- Key between a brake caliper and its base plate on a crash sled's track. It must take the caliper's whole drag, so that the hold-down screws don't.
- Drag: 1.1 MN along the track, always the same way, applied as a shock.
- Datum: underside of the base plate, z = 0. The plate is 50 thick and has an opening, 402 across the track by 62 along it.
- The caliper stands on the plate at z = 50. Across its underside, 360 long, runs a keyway 58 wide and 15.5 deep.
- The caliper must drop on from above and may shift by no more than 0.2 mm when the brake grips.
- 16 a year.

Drag of 1.1 MN on a keyway this shallow makes bearing pressure the first question. With 14 mm of flank in contact over 360, it is about 220 MPa, which S355 bears.

The bar is sawn from 60 by 65 stock, 400 long. Standing on z = 0, it reaches 15 into the keyway and leaves 0.5 above. The full 60 width lies in the base's opening and leans on its edge; the 2 mm left on the other side lets it drop in. It is welded from below.

The drag acts at z = 57, above the base's edge, and so it also tips the bar: the weld must hold the foot with some 0.8 MN. On square lower edges a weld dressed flush would be only some 3 deep and see about 330 MPa, which is S355's yield. So both long lower edges have a 10 mm chamfer at 45°, which is welded full. The base's edge then bears a little higher up, and the weld holds 0.75 MN at some 95 MPa. The edge sees at most 240 MPa, at its top.

Sawn stock is too rough for the keyway, so the top 16 mm is milled to a tongue 57.9 wide, which gives 0.1 of play. The grey paint goes on once the bar is welded in, with the tongue masked: 0.06 on each flank would use up that play. The bare tongue is greased against rust before the caliper goes on. Both flanks are cut in one set-up and so stay parallel. A 1 mm chamfer along the top leads the caliper on.

The model, in CadQuery:

```python
"""Thrust bar."""

import cadquery as cq

THRUST_BAR = dict(w=60, h=65)
THRUST_BAR_L = 400
WELD_BEVEL = 10  # along the bar's foot, so that a weld dressed flush is deep enough to hold it
TONGUE_W, TONGUE_H, TONGUE_PLAY, TONGUE_LEAD = 58, 16, 0.1, 1  # the thrust bar's milled top, in the caliper's keyway


def make_thrust_bar():  # painted once it is welded in, with the tongue masked
    """A key that is let into the base, welded from below and dressed flush. Its tongue stands in the caliper, and takes the drag of 1.1 MN.

    Drawn about its own middle: y runs along the bar, which lies across the track, and the base's underside is at z = -32.5."""
    top = THRUST_BAR["h"] / 2
    return (
        cq.Workplane("XY", origin=(0, 0, -top))
        .rect(THRUST_BAR["w"], THRUST_BAR_L)
        .extrude(THRUST_BAR["h"] - TONGUE_H)
        .faces(">Z")
        .workplane()
        .rect(TONGUE_W - TONGUE_PLAY, THRUST_BAR_L)
        .extrude(TONGUE_H)
        .edges("|Y and >Z")
        .chamfer(TONGUE_LEAD)
        .edges("|Y and <Z")
        .chamfer(WELD_BEVEL)
    )


result = make_thrust_bar()
```
